Mains enters our bench supply through its rear wall, and this part is that wall. Seen from behind, with x to the right and y up from the middle:

- an IEC 60320 C14 inlet with fuse drawer at (38, 8). Its body is 27 by 31 mm, and two M3 screws sit 36 mm apart, left and right of it;
- a snap-in rocker switch at (3, 8), body 12.7 by 19 mm, standing upright. Its catches close 2 mm behind its flange;
- an M4 earth screw at (−22, 22), which is the supply's main earth point and must make good contact with the wall.

The wall closes an extruded case of 138 by 67 mm. Six M2.5 countersunk screws, heads 4.7 mm, go into ports at x = −66, 0 and 66, y = ±30.5.

The cord is plugged and pulled by hand. Conditions are dry, and the number is 4,000 a year.

The rocker's catches ask for a 2 mm wall, and the countersunk heads agree with that: they sink 1 mm and leave 1 mm to clamp.

Because this wall is the main earth point, it has to be bare metal where the M4 screw's toothed washer bites. I choose aluminium 5052-H32 and only tumble it. An anodised finish would look better but insulate, and it would have to be masked round the screw. Out of sight at the back, the bare surface will do.

Laser cutting makes the outline, the two large openings and the earth hole in one pass without a tool; the other screw holes are drilled. The inlet gets 27.5 by 31.5 mm and the switch 12.9 by 19.2 mm, with corners of 0.3 mm, so that their square bodies go in. The inlet's own screws pass through 3.2 mm holes and take the pull of the cord. About 9 mm of metal stays between the nearer of these holes and the switch. The earth screw has a 4.5 mm hole.

The model, in CadQuery:

```python
"""Rear panel."""

import cadquery as cq

BOX_W = 138
BOX_H = 67
PANEL_T = 2
BOX_R = 1
PORT_INSET = 3
PORTS = [(x * (BOX_W / 2 - PORT_INSET), y * (BOX_H / 2 - PORT_INSET)) for y in (-1, 1) for x in (-1, 0, 1)]
CASE_SCREW_HEAD = 4.7
CASE_SCREW_HOLE = 2.7
INLET_AT = (-38, 8)
INLET_CUT = (27.5, 31.5)
INLET_SCREWS = 36
INLET_HOLE = 3.2
CUT_R = 0.3
ROCKER_AT, ROCKER_CUT, EARTH_AT, EARTH_HOLE = (-3, 8), (12.9, 19.2), (22, 22), 4.5


def rounded_plate(width, height, radius):
    return (
        cq.Workplane("XY")
        .box(width, height, PANEL_T, centered=(True, True, False))
        .edges("|Z")
        .fillet(radius)
    )


def panel(plate):
    """An end panel from its plate, countersunk for the six case screws."""
    return (
        plate.copyWorkplane(cq.Workplane("XY", origin=(0, 0, PANEL_T)))
        .pushPoints(PORTS)
        .cskHole(CASE_SCREW_HOLE, CASE_SCREW_HEAD, 90)
    )


def rear_plate():
    """Seen from behind."""
    plate = rounded_plate(BOX_W, BOX_H, BOX_R)
    for (x, y), size in ((INLET_AT, INLET_CUT), (ROCKER_AT, ROCKER_CUT)):
        plate = plate.cut(rounded_plate(*size, CUT_R).translate((-x, y, 0)))
    earth = cq.Workplane("XY").center(-EARTH_AT[0], EARTH_AT[1]).circle(EARTH_HOLE / 2).extrude(PANEL_T)
    return plate.cut(earth)


inlet_screws = (
    cq.Workplane("XY")
    .pushPoints([(-INLET_AT[0] + way * INLET_SCREWS / 2, INLET_AT[1]) for way in (-1, 1)])
    .circle(INLET_HOLE / 2)
    .extrude(PANEL_T)
)

result = panel(rear_plate()).cut(inlet_screws)
```
